- Magnetic circuit of a holding brake: springs apply it, its coil pulls the armature back. Datum: seat z = 0, brake axis, armature side positive; mm.
- Housing: centring bore 152. Four M5 × 30 screws at radius 70.5, from 30°, reach 8 into it. It seats the magnet only on lands 15 wide at these screws; between them the leads have room behind the seat.
- Inside: bearing keeper 99 across, its screw heads up to z = 6.5; a hub 68 across passes through.
- Potted coil: 110.2 inside, 129.8 outside, 16.7 high. Lead nose 5.9 across at radius 60, 52°. The leads pass the rim at 90°.
- Twelve springs, 7.5 across, 16.3 long at 60 N, at radius 70.5 from 15°.
- Four M4 screws at radius 70.5, from 60°, hold the brake's stack.
- Applied armature: face at z = 22.3, inside diameter 86; travel 0.3.
- 10,000 a year.

The magnet must lift 12 × 60 = 720 N, and low-carbon steel carries the flux well. S235 tube is turned to shape, the coil's groove is milled and the pockets are drilled.

The body is 22 thick, which leaves the 0.3 travel. The keeper forces the bore out to 100, so only a 5 mm ring remains inside the coil. A shoe 6 thick narrows the bore to 86 at the armature and more than doubles the inner pole's face, from 1650 to 3700 mm². Lifting the springs then takes about 0.5 T at the faces and 1.1 T in the ring.

The groove is 17.5 deep over a 4.5 floor. Spring pockets, 8 across and 16 deep, leave about 1.4 of wall to rim and groove. The outside is 151.85, an easy fit in the housing. A 6 mm hole and a notch in the rim pass the leads.

CAD program (OpenSCAD, mm):

```openscad
// Brake magnet body.

$fn = 96;
FN_LARGE = 360;  // for the body's large radii
eps = 0.01;

BRAKE_D = 152;
BRAKE_PLAY = 0.15;
BRAKE_BORE = 100;
BRAKE_T = 22;
POLE_BORE = 86;  // a shoe widens the inner pole
POLE_T = 6;
BRAKE_COIL_IN = 55;
BRAKE_COIL_OUT = 65;
BRAKE_COIL_H = 17.5;
BRAKE_RING_R = 70.5;  // springs, guides and screws
BRAKE_MOUNT_ANGLE = 30;
BRAKE_GUIDE_ANGLE = 60;
BRAKE_SPRING_ANGLE = 15;
BRAKE_SPRINGS = 12;
POCKET_D = 8;
POCKET_H = 16;
LEAD_NOTCH_D = 10;
LEAD_HOLE_D = 6;
LEAD_HOLE_ANGLE = 52;
BRAKE_COIL_R = (BRAKE_COIL_IN + BRAKE_COIL_OUT) / 2;
MOUNT_HOLE_D = 5.5;
GUIDE_D = 4;
GUIDE_PITCH = 0.7;
GUIDE_THREAD = 8.5;
DRILL_POINT = 140;

module polar(radius, angle) {
    translate([radius * cos(angle), radius * sin(angle), 0]) children();
}

module circle_of(radius, count, start = 0) {
    for (k = [0 : count - 1])
        polar(radius, start + 360 * k / count) children();
}

module through_hole(d) {
    translate([0, 0, -eps]) cylinder(d = d, h = BRAKE_T + 2 * eps);
}

// A blind tapped hole, down from z = 0, with its chamfer and the drill's point.
module tapped_hole(d, pitch, thread) {
    core = (d - pitch) / 2;
    depth = thread + 2 * pitch;
    rotate_extrude()
        polygon([
            [0, 1], [d / 2 + 0.2, 1], [d / 2 + 0.2, 0], [d / 2, -0.2],
            [d / 2, -thread], [core, -thread], [core, -depth],
            [0, -depth - core / tan(DRILL_POINT / 2)]
        ]);
}

module brake_body_outline() {
    outer = (BRAKE_D - BRAKE_PLAY) / 2;
    bore = BRAKE_BORE / 2;
    polygon([
        [bore, 0], [outer - 0.5, 0], [outer, 0.5], [outer, BRAKE_T],
        [POLE_BORE / 2, BRAKE_T], [POLE_BORE / 2, BRAKE_T - POLE_T],
        [bore, BRAKE_T - POLE_T]
    ]);
}

module coil_groove() {
    translate([0, 0, BRAKE_T - BRAKE_COIL_H])
        linear_extrude(BRAKE_COIL_H + eps)
            difference() {
                circle(BRAKE_COIL_OUT, $fn = FN_LARGE);
                circle(BRAKE_COIL_IN, $fn = FN_LARGE);
            }
}

difference() {
    rotate_extrude($fn = FN_LARGE) brake_body_outline();
    coil_groove();

    // the coil's leads leave through the back, and pass the rim in a notch
    polar(BRAKE_COIL_R, LEAD_HOLE_ANGLE) through_hole(LEAD_HOLE_D);
    translate([0, BRAKE_D / 2, 0]) through_hole(LEAD_NOTCH_D);

    // spring pockets
    circle_of(BRAKE_RING_R, BRAKE_SPRINGS, BRAKE_SPRING_ANGLE)
        translate([0, 0, BRAKE_T - POCKET_H])
            cylinder(d = POCKET_D, h = POCKET_H + eps);

    // mounting screws
    circle_of(BRAKE_RING_R, 4, BRAKE_MOUNT_ANGLE) through_hole(MOUNT_HOLE_D);

    // guides
    circle_of(BRAKE_RING_R, 4, BRAKE_GUIDE_ANGLE)
        translate([0, 0, BRAKE_T])
            tapped_hole(GUIDE_D, GUIDE_PITCH, GUIDE_THREAD);
}
```
